The left side of our dolly dock has four posts in a row, and they need tying together. The same piece is the rest on which the shut latches lie.

Measure forward from the centre of the rearmost post, and up from the floor rail. The posts are at 0, 400, 590 and 990, 40 wide, 122 high, with their inner faces in one plane. An entry plate joins on at 1,053. Latches lie at 425 to 437, 553 to 565 and 1,015 to 1,023, with their undersides at 127 high; a fixed stop's outer face is 37 behind zero. Dollies pass over at 137 high, and their wheels keep 35 from the posts' plane.

A parking dolly puts 2.2 kN along the row. Welded and painted; 40 a year.

One straight flat bar can do both jobs if its top edge is the rest. I set that edge at 127 mm, 10 below the passing dolly, and weld the bar to the posts' inner faces.

The bar is S235, 40 x 8. At 40 deep it reaches down to 87 and overlaps each post by 35 mm, enough for a good weld. At 8 thick it stays 27 mm clear of the wheels. Even if the whole 2.2 kN ran through it, 2,200 / 320 mm² is only 7 MPa.

It is 1,093 long: from the stop's outer face, 37 behind zero, to 1,056 in front, just past the entry plate's joint. There are no holes, so the work is two saw cuts and deburring the ends by hand.

The part in FreeCAD (millimetres):

```python
"""Guide strip. It ties posts and entry plate together, and the shut latches lie on it.

The origin is at the front end, on the top edge, in the middle of the thickness: 1,056 in front of the rearmost post's centre
and 127 above the floor rail. y runs backward along the row, z up. GUIDE_Y counts from a line 100 behind that post's centre.
"""

import FreeCAD as App
import Part
from FreeCAD import Vector

GUIDE_T, GUIDE_H, GUIDE_Y = 8, 40, (-1156, -63)

strip = Part.makeBox(GUIDE_T, GUIDE_Y[1] - GUIDE_Y[0], GUIDE_H, Vector(-GUIDE_T / 2, 0, -GUIDE_H))

result = strip
Part.show(result)
```
